- Cross member under the base tray of a floor-standing belt grinder. It keeps the tray's 4 mm top sheet from sagging where the column stands on it.
- Datum: centre of the tray, underside of its top sheet. One member lies across the tray at y = -205 mm, the other at y = 245 mm.
- The column's front and back walls stand above them, at y = -187 and 228 mm.
- Column bolts: M10 with 20 mm washers, put in from below at y = -140 and 180 mm. A socket must reach them.
- Room: 492 mm between the tray's skirts, whose inner bend radius is 4 mm. The skirts reach 43 mm down.
- Rubber feet stand 450 mm apart across the tray.
- Load: assume the whole machine, 1.7 kN, on one member at mid-span.
- Indoors, dry, with steel grit on the floor. 800 a year.

The job is bending across 450 mm with only 43 mm of height, so I fold a channel from 4 mm S235 and weld its web to the tray. It is laser cut and takes two bends, which suits 800 a year without a tool.

At 70 x 36 mm its second moment, bends included, is about 63,500 mm⁴, against 370 mm⁴ for a flat strip of that width. The full 1.7 kN at mid-span gives 1,700 x 450 / 4 = 191 N m, or about 75 MPa at the legs' lower edges.

The 70 mm width puts the column's wall over the web, between the legs. It also leaves 30 mm from the nearer leg to the bolt's axis, enough for a socket. The legs end 7 mm above the skirts' edge, so they never touch the floor first. The 480 mm length stops 2 mm short of the skirts' bend radii at each end, so the web lies flat.

The part in OpenSCAD (millimetres):

```openscad
// Stiffener. The origin is the middle of the web's upper face, which lies against the tray's top sheet;
// from the tray's centre that is y = -205 for one member and y = 245 for the other.

$fn = 96;

BASE_T = 4;
STIFFENER_W = 70;
STIFFENER_H = 36;
STIFFENER_L = 480;

eps = 0.01;

// A section of width w that hangs h down from y = 0, with its top corners rounded to r.
module outline(w, h, r) {
    hull() {
        for (x = [-w / 2 + r, w / 2 - r])
            translate([x, -r]) circle(r);
        translate([-w / 2, -h]) square([w, h - r]);
    }
}

// The section of a sheet of thickness t, folded down at both sides; its bends have the inner radius t.
module folded(t, w, h) {
    difference() {
        outline(w, h, 2 * t);
        translate([0, -t]) outline(w - 2 * t, h - t + eps, t);
    }
}

module stiffener() {
    translate([-STIFFENER_L / 2, 0, 0])
        rotate([90, 0, 90])
            linear_extrude(STIFFENER_L)
                folded(BASE_T, STIFFENER_W, STIFFENER_H);
}

stiffener();
```
